- Closes the rear of a drone's hub, between two plates 32 mm apart, against dirt and fingers.
- Datum: middle of the lower plate's inner face; x across, z up.
- Both plates are 1.9 mm thick and have slots 13.6 × 2.2 mm at x = ±58. The plates are 180 mm wide here.
- Two 25 mm arm tubes cross the panel's plane at 45°, with centres at x = ±89, z = 16.
- The battery socket's flange, 53 × 19 mm, comes through, centred at x = 0, z = 19. A bracket behind the panel carries the socket and all its plug forces.
- No load but handling; the plates trap the panel once they are screwed together.
- Outdoor use. 100 a year.

With the plug forces taken elsewhere, this is only a cover. Light 2 mm phenolic laminate is enough, routed in one flat profile.

It is 176 mm wide and 32 mm high. Two tabs on each long edge drop into the plates' slots, so it needs no screws. The tabs stand out 1.8 mm and stay below the outside of the 1.9 mm plates. Relief holes of 2.4 mm at their roots clear the corners that a round cutter cannot, so the edges sit flat on the plates.

Each end has a 28 mm high notch from x = 65 outward. That leaves 1.5 mm above and below the arm tube. The strips beside the notch are only 2 mm high and need care until the panel is fitted.

The window is 53.4 × 19.4 mm, 0.2 mm clear of the flange all round, so a tug on the plug does not reach the panel.

The model, in FreeCAD:

```python
"""Tail panel."""

import FreeCAD as App
import Part
from FreeCAD import Vector

PLATE = 2
TAB = 12
TAB_L = 1.8
TAB_RELIEF = 2.4
HUB_GAP = 32
HUB_X = 90
PANEL_TAB_X, ARM_NOTCH, ARM_NOTCH_X = 58, 28, 79  # middle of a tab; height of a notch, and centre of its round end
MAIN_FLANGE = (53, 19, 4)
MAIN_Z = 3


def pair(x, y=0):
    return [(-x, y), (x, y)]


def line(x1, y1, x2, y2):
    return Part.makeLine(Vector(x1, y1, 0), Vector(x2, y2, 0))


def arc(*points):
    return Part.Arc(*[Vector(x, y, 0) for x, y in points]).toShape()


def plate(edges):
    return Part.Face(Part.Wire(edges)).extrude(Vector(0, 0, PLATE))


def slot(x, y, length, height):
    """A slot with its round ends centred length apart."""
    a, r = length / 2, height / 2
    return plate([
        line(x - a, y - r, x + a, y - r),
        arc((x + a, y - r), (x + a + r, y), (x + a, y + r)),
        line(x + a, y + r, x - a, y + r),
        arc((x - a, y + r), (x - a - r, y), (x - a, y - r)),
    ])


def window(x, y, size, radius):
    box = Part.makeBox(size[0], size[1], PLATE, Vector(x - size[0] / 2, y - size[1] / 2, 0))
    corners = [e for e in box.Edges if e.BoundBox.ZLength > PLATE / 2]
    return box.makeFillet(radius, corners)


def wall(width, height, tabs):
    """A wall that stands on y = 0 between two plates, with a tab into each."""
    r = TAB_RELIEF / 2
    edges = []
    # counterclockwise: the bottom runs towards +x, the top back towards -x
    for y, side in ((0, 1), (height, -1)):
        start, end = -side * width / 2, side * width / 2
        tip = y - side * TAB_L
        for x in sorted(tabs, reverse=side < 0):
            near, far = x - side * TAB / 2, x + side * TAB / 2
            edges += [
                line(start, y, near - side * 2 * r, y),
                arc((near - side * 2 * r, y), (near - side * r, y + side * r), (near, y)),
                line(near, y, near, tip),
                line(near, tip, far, tip),
                line(far, tip, far, y),
                arc((far, y), (far + side * r, y + side * r), (far + side * 2 * r, y)),
            ]
            start = far + side * 2 * r
        edges += [line(start, y, end, y), line(end, y, end, height - y)]
    return plate(edges)


def hub_panel(socket, z):
    """A panel across the hub, notched for two arms, with a window for a power socket in the middle."""
    panel = wall(2 * HUB_X - 4, HUB_GAP, (-PANEL_TAB_X, PANEL_TAB_X))
    for x, y in pair(ARM_NOTCH_X + HUB_X / 2, HUB_GAP / 2):
        panel = panel.cut(slot(x, y, HUB_X, ARM_NOTCH))
    return panel.cut(window(0, HUB_GAP / 2 + z, (socket[0] + 0.4, socket[1] + 0.4), 1.2))


def make_tail_panel():
    """Only a cover: the battery socket's flange passes through it. Here y is up, and z runs outward from the panel's inner face."""
    return hub_panel(MAIN_FLANGE, MAIN_Z)


result = make_tail_panel()
Part.show(result)
```
